Soft feet, please, for the legs of a toy drone. They should grip a smooth table and soften the landing, and they're pushed in by hand without glue.

The leg's end is the datum, z = 0, with z up into the leg. It is 6.4 mm across, with a 4.4 mm hole. The hole is 3 mm long and then opens into the hollow leg, where about 5.2 mm across is free. The floor lies at z = -3.5, which is fixed by the drone's standing height.

In the worst landing a single foot takes 20 N straight up. It may also be dragged sideways over grass or carpet and must not pull out. Dry outdoor use. We fit 400,000 a year.

A push-in foot has to be soft enough to squeeze through the hole and springy enough to open behind it. Moulded TPE does both and grips the table.

The pad is 6.4 mm across, flush with the leg, and 3.5 mm high, with a bevelled lower edge. Its shoulder presses on the leg's end with 20 N over 17 mm², or 1.2 MPa.

A 4.4 mm stem fills the hole. Behind it a barb widens to 5.1 mm, 0.35 mm a side, with a square face towards the leg so that it doesn't slip back, and a cone on top to lead it in. A blind hole about 2.2 mm wide runs down through the stem and lets the barb fold inward as it passes. It stops 1.8 mm above the floor, so the sole stays closed.

The part in build123d (millimetres):

```python
"""Foot. Origin: on the floor, 3.5 mm below the leg's end; z points up into the leg."""

from build123d import *

POD_Z = (49.5, 61.5)
LEG_PROFILE = [(3.2, 3.5), (4.4, 15), (5.6, 27), (6.8, 36), (8.4, 41), (10.6, 46), (11.6, POD_Z[0])]  # radius, z
FOOT_STEM, FOOT_GRIP, FOOT_BARB = 4.4, 3, 0.35  # the bore in the leg's end, its length, and the barb behind it

(r, z), stem = LEG_PROFILE[0], FOOT_STEM / 2
barb = z + FOOT_GRIP
with BuildPart() as foot:
    with BuildSketch(Plane.XZ):
        with BuildLine():
            Polyline((0, 0), (r - 1, 0), (r - 0.35, 0.6), (r, z), (stem, z), (stem, barb), (stem + FOOT_BARB, barb), (stem + FOOT_BARB, barb + 0.3), (stem - 0.2, barb + 1.2),
                     (1.15, barb + 1.2), (1.05, 1.8), (0, 1.8), close=True)
        make_face()
    revolve(axis=Axis.Z)

result = foot.part
```
